Job: keep a toy robot's foot flat on the floor while its leg swings 10 degrees each way. The leg itself is one bar of a parallelogram, 70.1 mm from hip to ankle; this is the other bar, 9.5 mm behind it.

It hangs on a pin at the hip and holds the foot by a second, parallel pin. Both pins are 3.5 mm across where the part sits. At the foot it lies between two shoulders 3.7 mm apart, and a coil spring runs close beside it all the way up, so it must keep to that 3.7 mm.

A fixed cross pin of 2.8 mm belongs to the foot. It stands 5.5 mm ahead of the lower pin and 9 mm above it, and the link must clear it throughout the swing.

Load: the robot's 5.1 N on one roller, 34.2 mm behind the ankle, with the spring's share, makes about 25 N of push at full swing; the pull is less. Two per robot, so 300,000 a year.

The link turns on plain pins for the life of the toy, so it is acetal, moulded flat and parted in the middle of its thickness.

The eyes are 70.1 mm apart, equal to the leg, which is what keeps the foot level. Their 3.7 mm bores leave 0.2 mm of play and have 0.3 mm chamfers, so they slip onto the pins easily. Each eye has 1.5 mm of wall.

The bar is 3.4 mm thick, which leaves 0.15 mm at each shoulder. Its 4.2 mm width is set by the cross pin: at full swing the pin's centre comes within 3.85 mm of the link's centreline, and 3.85 - 2.1 - 1.4 leaves 0.35 mm.

Push is the case to check on so slim a bar. Taken as pinned at both ends, it buckles sideways at π² x 2,700 x 13.8 / 70.1² = 75 N, three times the load.

CAD program (FreeCAD, mm):

```python
"""Leg link."""

import math
import FreeCAD as App
import Part
from FreeCAD import Vector

HIP_Z = 111
ANKLE_Z = 41
STRIDE = 3.5
LEG_L = (HIP_Z - ANKLE_Z) / math.cos(math.radians(STRIDE))
LINK_T = 3.4
LINK_W = 4.2
LINK_PIN = 3.5

eye = (LINK_PIN + 0.2) / 2
outer = eye + 1.5
x = LINK_W / 2
y = math.sqrt(outer**2 - x**2)  # where the bar meets the round ends
z = -LINK_T / 2

outline = Part.Wire([
    Part.LineSegment(Vector(x, y, z), Vector(x, LEG_L - y, z)).toShape(),
    Part.Arc(Vector(x, LEG_L - y, z), Vector(0, LEG_L + outer, z), Vector(-x, LEG_L - y, z)).toShape(),
    Part.LineSegment(Vector(-x, LEG_L - y, z), Vector(-x, y, z)).toShape(),
    Part.Arc(Vector(-x, y, z), Vector(0, -outer, z), Vector(x, y, z)).toShape(),
])
link = Part.Face(outline).extrude(Vector(0, 0, LINK_T))
for hole_y in (0, LEG_L):
    link = link.cut(Part.makeCylinder(eye, LINK_T + 2, Vector(0, hole_y, z - 1)))

rims = [e for e in link.Edges if isinstance(e.Curve, Part.Circle) and e.Curve.Radius < eye + 0.1]
link = link.makeChamfer(0.3, rims)

result = link
Part.show(result)
```
